- One eye of a robot's face, with a camera as its pupil. It must look white and smooth from close by.
- Datum: the eye's centre.
- Turns 30 degrees each way on an upright 2 mm pin, which runs in the end of a support arm. The arm is 4 mm thick and 6.4 wide, comes from straight behind and is centred on the datum.
- A link moves the eye by a pivot 15 mm behind the centre. The link lies below: its top face is 7.3 mm under the datum, and its pivot screw needs a 1.6 mm pilot.
- If the eye jams, the link pushes with up to 30 N.
- Eyelids sweep round it on an inside radius of 13.4 mm.
- Camera: 11.5 mm across, with its back 6.5 mm ahead of the datum and a 1 mm lead.
- Yearly need: 100.

A white, smooth ball with a lever, a slot and a camera pocket, 100 times a year, suits printing in tough white resin. It needs no paint.

The ball has a radius of 13 mm, 0.4 less than the lids. Its back is cut flat 5 mm behind the centre. A fan-shaped slot, 4.4 mm high, lets the 4 mm arm in and opens wide enough for 30 degrees each way. The pin passes through a 2.1 mm bore and is glued there, so that it turns with the ball.

The lever is 4 mm thick and lies under the slot, from 3 to 7 mm below the centre, which leaves 0.3 mm to the link. A jam bends it where it leaves the ball, at about 7.6 mm width: 30 × 10 / (4 × 7.6² / 6) = 8 MPa.

In front an 11.6 mm pocket takes the camera, and a 1.6 mm hole leads its wire out at the back.

CAD program (OpenSCAD, mm):

```openscad
// Eyeball.

$fn = 96;

CRANK_R = 15;
PIVOT_PILOT = 1.6;
EYE_R = 13;
IRIS_D = 11.5;
eps = 0.1;

module eye() {
    difference() {
        rotate([90, 0, 0]) sphere(EYE_R);
        translate([-EYE_R - 1, 5, -EYE_R - 1])
            cube([2 * EYE_R + 2, EYE_R, 2 * EYE_R + 2]);
    }
}

module crank() {
    translate([0, 0, -7]) linear_extrude(4) hull() {
        translate([0, CRANK_R]) circle(2.8);
        polygon([[0, CRANK_R], [-4, 3], [4, 3]]);
    }
}

difference() {
    union() {
        eye();
        crank();
    }

    translate([0, 0, -2.2]) linear_extrude(4.4) hull() {
        circle(4.2);
        polygon([[0, 0], [11, 6], [-11, 6]]);
    }

    rotate([90, 0, 0]) translate([0, 0, 6.5])
        cylinder(d = IRIS_D + 0.1, h = EYE_R - 6.5 + eps);

    cylinder(d = 2.1, h = 2 * (EYE_R + eps), center = true);

    translate([0, CRANK_R, -7 - eps])
        cylinder(d = PIVOT_PILOT, h = 4 + 2 * eps);

    // the camera's lead
    translate([2.8, -8, 3.8]) rotate([-90, 0, 0])
        cylinder(d = 1.6, h = 14);
}
```
